A gripper's jaw chamber is open at the top and needs closing against coolant and grit; 600 a year. Measure from the middle of the housing's top face, x along the jaws' travel.

- Housing top: 120 x 50. At each end a cap adds 13 mm, with a slot 40 wide and 1.5 deep.
- Threads, M3, countersunk to 4.2: x ±24.4 and ±41.6 at y ±20.7; x ±68 at y ±15.8.
- Mounting screws in 9 mm bores at ±33, ±19 must stay reachable.
- An O-ring groove, 1.3 wide, passes those bores at y ±13.25 and must stay covered.
- Jaw necks, 16 wide, rise through at x 17.2 to 49.8 each side and travel 10.2 outward.
- Rubber lips slide on top, out to y ±12. The plates that carry them run 1.8 above the housing.

Lips will rub on this face for years in coolant, so it is stainless 304, polished and passivated. A flat outline at this volume suits laser cutting from 1.5 mm sheet, which lies flush in the caps' slots and leaves 0.3 mm under the moving plates.

Each window is the jaw neck's whole path plus 0.3 mm all round: 43.4 x 16.6 mm. Reliefs 9 mm wide, open to the edge, free the mounting screws. They end at y 14.5, which leaves 0.6 mm of metal beyond the O-ring's groove.

Twelve countersunk M3 screws keep the top flat. Their heads are 1.86 mm high, more than the sheet, so the holes are 4.7 mm wide and the heads end in the countersunk threads below. The sinks over the caps begin at y 12.4, just outside the lips' track.

The model, in build123d:

```python
"""Top cover."""

import math
from build123d import *

PISTON_STROKE = 12.6
RAMP = 39
JAW_TRAVEL = round(PISTON_STROKE * math.tan(math.radians(RAMP)), 1)  # each jaw's way outward, from the stroke of the piston and the angle of the ramps that drive the jaws
BAR_L = 120
DEPTH = 50
MOUNT_X, MOUNT_HEAD_D = 33, 9
MOUNT_Y = 19
JAW_BOSS_IN, JAW_BOSS_OUT, JAW_BOSS_W = 17.2, 49.8, 16
CAP_L, LID_T, RELIEF_R = 13, 1.5, 0.5
LID_TAB_W, LID_PLAY = 40, 0.1  # the top cover's ends lie in slots of the caps
WINDOW_PLAY, WINDOW_R = 0.3, 0.6
LID_SCREW_PITCH, LID_SCREW_Y = 17.2, 20.7  # a pair stands astride each mounting bore
LID_CAP_SCREW_X, LID_CAP_SCREW_Y = 68, 15.8
LID_HOLE_D = 4.7
LID_SINK_D = 6.72
SIDES = (1, -1)
LID_SCREWS = [(i * MOUNT_X + k * LID_SCREW_PITCH / 2, j * LID_SCREW_Y) for j in SIDES for i in SIDES for k in SIDES]
LID_CAP_SCREWS = [(i * LID_CAP_SCREW_X, j * LID_CAP_SCREW_Y) for i in SIDES for j in SIDES]
WINDOW_IN, WINDOW_OUT = JAW_BOSS_IN - WINDOW_PLAY, JAW_BOSS_OUT + JAW_TRAVEL + WINDOW_PLAY
DOWN = (Align.CENTER, Align.CENTER, Align.MAX)


def mirrored(corners):
    """A right half, and its image across the upright axis."""
    return corners + [(-x, *rest) for x, *rest in reversed(corners)]


def quartered(corners):
    """A quarter, from the x axis to the y axis, and its three images."""
    return mirrored([(x, -y, r) for x, y, r in reversed(corners)] + corners)


def rectangle(x0, y0, x1, y1, r=0):
    return [(x0, y0, r), (x1, y0, r), (x1, y1, r), (x0, y1, r)]


def lid_outline():
    """A quarter has the tab that lies in the cap, and the relief over a mounting screw."""
    relief = MOUNT_HEAD_D / 2
    return quartered([(BAR_L / 2 + CAP_L, LID_TAB_W / 2 - LID_PLAY, 0), (BAR_L / 2 - LID_PLAY, LID_TAB_W / 2 - LID_PLAY, 0), (BAR_L / 2 - LID_PLAY, DEPTH / 2, 0),
                      (MOUNT_X + relief, DEPTH / 2, RELIEF_R), (MOUNT_X + relief, MOUNT_Y - relief, relief),
                      (MOUNT_X - relief, MOUNT_Y - relief, relief), (MOUNT_X - relief, DEPTH / 2, RELIEF_R)])


def window_outline(side):
    x0, x1 = sorted((side * WINDOW_IN, side * WINDOW_OUT))
    return rectangle(x0, -JAW_BOSS_W / 2 - WINDOW_PLAY, x1, JAW_BOSS_W / 2 + WINDOW_PLAY, WINDOW_R)


def blends(corners):
    """For each corner: where its arc begins, its middle, and where it ends."""
    found = []
    for before, (x, y, r), after in zip([corners[-1], *corners], corners, [*corners[1:], corners[0]]):
        p = Vector(x, y)
        a, b = (Vector(*before[:2]) - p).normalized(), (Vector(*after[:2]) - p).normalized()
        half = math.radians(a.get_angle(b)) / 2
        found.append((p + a * r / math.tan(half), p + (a + b).normalized() * (r / math.sin(half) - r), p + b * r / math.tan(half)) if r else (p, None, p))
    return found


def outline(corners):
    """A closed wire through the corners."""
    arcs, edges = blends(corners), []
    for (start, middle, end), following in zip(arcs, [*arcs[1:], arcs[0]]):
        if middle is not None:
            edges.append(Edge.make_three_point_arc(start, middle, end))
        if (following[0] - end).length > 1e-6:
            edges.append(Edge.make_line(end, following[0]))
    return Wire(edges)


def sketch(corners, plane=Plane.XY):
    with BuildSketch(plane) as drawn:
        add(Face(outline([(*corner, 0)[:3] for corner in corners])))
    return drawn.sketch


def at_height(z, points):
    return [(x, y, z) for x, y in points]


def bore(d, depth, lead_in=0):
    """A flat-bottomed hole at each current place."""
    Cylinder(d / 2, depth, align=DOWN, mode=Mode.SUBTRACT)
    if lead_in:
        Cone(d / 2, d / 2 + lead_in, lead_in, align=DOWN, mode=Mode.SUBTRACT)


with BuildPart() as lid:
    extrude(sketch(lid_outline()), LID_T, dir=(0, 0, 1))
    for side in SIDES:
        extrude(sketch(window_outline(side)), LID_T, dir=(0, 0, 1), mode=Mode.SUBTRACT)
    with Locations(*at_height(LID_T, LID_SCREWS + LID_CAP_SCREWS)):
        bore(LID_HOLE_D, LID_T, (LID_SINK_D - LID_HOLE_D) / 2)

result = lid.part
```
